Inside a robot's forearm a small motor on a plate drives a spur pair. Design the housing that encloses the pair in grease and carries motor and plate (about 1.6 kg) on the floor. 1,200 a year.

Origin: wheel axis, on the motor plate's front face. Values are forward / up / side, in mm.
- Wheel 29 across, 1 to 11 forward; then a bearing 10 × 19 × 5 from 12. The 10 mm shaft leaves forward, sealed.
- Pinion axis 9.8 up, 20.2 side; 20 across, reaching 15 forward.
- Plate: M4 threads at (up, side) -15.7, -12.5; 22.8, -6.5; 27.8, 28.5; -11.2, 27.5. For 4 mm dowels it has a hole at -15.2, 16.5 and a slot at 30.8, 7.5. It holds the shaft's other bearing.
- Floor at 21.2 down: M5 at 5 and 16 forward, 56.5 side; M4 at 16.5, -13.5; 4 mm dowels 3 proud at 4.5 and 16.5, side 0.
- The unit is lowered, then slides 11 forward into a coupling, 15 across, that begins 21.5 forward.
- Another motor begins 22 forward; the lid is 45 up; a wall stands at -18 side.
- Gear force: 160 N.

Depth is the tight dimension. Wheel room 12, bearing 5 and lip seal 4 add up to 21 mm, which leaves 0.5 mm to the coupling and 1 mm to the next motor. Bearing seat, seal seat and both gear rooms must line up, so the piece is milled from 6061-T6 plate.

The wheel runs in a 30 mm bore and the pinion in one of 22 mm, 15.5 mm deep, which clears its end screw. The two bores overlap where the gears mesh.

The floor dowels stand in a slot 4.04 mm wide that is open to the front. The housing can drop onto them and slide forward, still guided sideways.

On one side the foot is a toe 10 mm thick, so the two M5 are reached from above beside the case. On the other side there is no room for a toe, and a long M4 goes down through 35 mm of the body. The plate's four screws are sunk 12 mm from the front. A grease port M10 opens at the top.

The model, in CadQuery:

```python
"""J5 motor bracket, drawn where it sits in the forearm: x is forward, -y up and z to the side.

The brief's origin is at (318, -53.18, -31.5)."""

from math import radians, sqrt, tan
import cadquery as cq

PLAY = 0.04  # of a dowel across its slot
BAY_FLOOR = (-30, -26)
J5_MOTOR_X, J5_PLATE_T, BRACKET_T, DRIVE_SHAFT_Z = 306, 12, 21, -31.5
J5_MOTOR_Y = -63
J5_PINION_Y = -75
HYPOID_OFFSET = 26
SPUR_MODULE = 1
PINION_TEETH = 18
WHEEL_TEETH = 27
SPUR_WIDTH = 10
SPUR_CENTRES = SPUR_MODULE * (PINION_TEETH + WHEEL_TEETH) / 2
CLEARANCE = {4: 4.5, 5: 5.5}
HEAD = {4: 7}
SHAFT_BEARING = (10, 19, 5)
CASE_SEAL = (10, 16, 4)
DRILL_POINT = tan(radians(59))


def beside(offset):
    """How far apart two wrist spur gears are one way, if they are offset apart the other."""
    return sqrt(SPUR_CENTRES**2 - offset**2)


DRIVE_SHAFT_Y = J5_PINION_Y + beside(DRIVE_SHAFT_Z + HYPOID_OFFSET)
BRACKET_X = (J5_MOTOR_X + J5_PLATE_T, J5_MOTOR_X + J5_PLATE_T + BRACKET_T)
J5_MOTOR_Z = DRIVE_SHAFT_Z + beside(J5_MOTOR_Y - DRIVE_SHAFT_Y)
CASE_PLUG_AT = (327, -93, -14.5)
BRACKET_FOOT, BRACKET_FRONT_HOLES = BAY_FLOOR[0] - 2, BRACKET_X[1] - 4.5
BRACKET_SCREWS = [(BRACKET_X[0] + 5, 25), (BRACKET_X[1] - 5, 25)]  # x, z
BRACKET_LONG_SCREW = (BRACKET_FRONT_HOLES, BRACKET_FOOT - 35, -45)
J5_PLATE_SCREWS = [(-37.5, -44), (-76, -38), (-81, -3), (-42, -4)]  # y, z
J5_PLATE_GRIP = 9
BRACKET_DOWEL_D = 4
J5_PLATE_DOWELS = [(-38, -15), (-84, -24)]  # y, z

# y, z and corner radius
BRACKET_OUTLINE = [(CASE_PLUG_AT[1], -37, 6), (-68, -49, 6), (BRACKET_FOOT, -49, 2), (BRACKET_FOOT, 30, 2), (BRACKET_FOOT - 10, 30, 1),
                   (BRACKET_FOOT - 10, 4, 8.5), (CASE_PLUG_AT[1], 4, 6)]

WHEEL_ROOM = SPUR_WIDTH + 2
SLOT_HALF = (BRACKET_DOWEL_D + PLAY) / 2  # the bracket slides along its dowels into the coupling

rear = cq.Workplane("YZ", origin=(BRACKET_X[0], 0, 0))
foot = cq.Workplane("XZ", origin=(0, BRACKET_FOOT, 0))

bracket = rear.polyline([(y, z) for y, z, _ in BRACKET_OUTLINE]).close().extrude(BRACKET_T)
for y, z, r in BRACKET_OUTLINE:
    corner = cq.selectors.NearestToPointSelector((BRACKET_X[0] + BRACKET_T / 2, y, z))
    bracket = bracket.edges("|X").edges(corner).fillet(r)

# wheel room, wheel shaft bearing with its lead-in, and wheel shaft seal
bearing_r, seal_r = SHAFT_BEARING[1] / 2, CASE_SEAL[1] / 2
bearing_end = WHEEL_ROOM + SHAFT_BEARING[2]
wheel_bore = (
    cq.Workplane("XY", origin=(BRACKET_X[0], DRIVE_SHAFT_Y, DRIVE_SHAFT_Z))
    .polyline([(0, 0), (0, 15), (WHEEL_ROOM, 15), (WHEEL_ROOM, bearing_r + 0.5), (WHEEL_ROOM + 0.5, bearing_r),
               (bearing_end, bearing_r), (bearing_end, seal_r), (BRACKET_T + 0.5, seal_r), (BRACKET_T + 0.5, 0)])
    .close()
    .revolve(360, (0, 0, 0), (1, 0, 0))
)
bracket = bracket.cut(wheel_bore)

# pinion room
bracket = bracket.cut(rear.moveTo(J5_MOTOR_Y, J5_MOTOR_Z).circle(22 / 2).extrude(15.5))

# gear case dowels
for y, z in J5_PLATE_DOWELS:
    dowel_hole = (
        cq.Workplane("XY", origin=(BRACKET_X[0], y, z))
        .polyline([(0, 0), (0, 2), (5.5, 2), (5.5, 1.9), (6.5, 1.9), (6.5 + 1.9 / DRILL_POINT, 0)])
        .close()
        .revolve(360, (0, 0, 0), (1, 0, 0))
    )
    bracket = bracket.cut(dowel_hole)

# gear case screws
bracket = bracket.cut(rear.pushPoints(J5_PLATE_SCREWS).circle(CLEARANCE[4] / 2).extrude(BRACKET_T))
bracket = bracket.cut(
    rear.workplane(offset=J5_PLATE_GRIP).pushPoints(J5_PLATE_SCREWS).circle((HEAD[4] + 0.5) / 2).extrude(BRACKET_T - J5_PLATE_GRIP)
)

# long screw's seat
x, y, z = BRACKET_LONG_SCREW
screw_seat = cq.Workplane("XY", origin=(x - 4, y - 27, z - 9)).box(8.5, 27, 16.5, centered=False).edges("|X").fillet(3.3)
bracket = bracket.cut(screw_seat)

# motor bracket screws and long bracket screw
bracket = bracket.cut(foot.pushPoints(BRACKET_SCREWS).circle(CLEARANCE[5] / 2).extrude(10.5))
bracket = bracket.cut(foot.moveTo(x, z).circle(CLEARANCE[4] / 2).extrude(35.5))

# dowel slot
dowel_slot = (
    cq.Workplane("XY", origin=(BRACKET_X[0] + 4.5 - SLOT_HALF, BRACKET_FOOT - 3.5, DRIVE_SHAFT_Z - SLOT_HALF))
    .box(BRACKET_T + SLOT_HALF, 3.5, 2 * SLOT_HALF, centered=False)
    .edges("|Y and <X")
    .fillet(SLOT_HALF - 0.01)
)
bracket = bracket.cut(dowel_slot)

# grease port: a thread for a plug M10, and the drilling from it to the gears
grease_port = (
    cq.Workplane("XY", origin=CASE_PLUG_AT)
    .polyline([(0, 0), (5, 0), (5, 12), (4.25, 12), (4.25, 15), (3, 15 + (4.25 - 3) / DRILL_POINT), (3, 21), (0, 21 + 3 / DRILL_POINT)])
    .close()
    .revolve(360, (0, 0, 0), (0, 1, 0))
)
result = bracket.cut(grease_port)
```
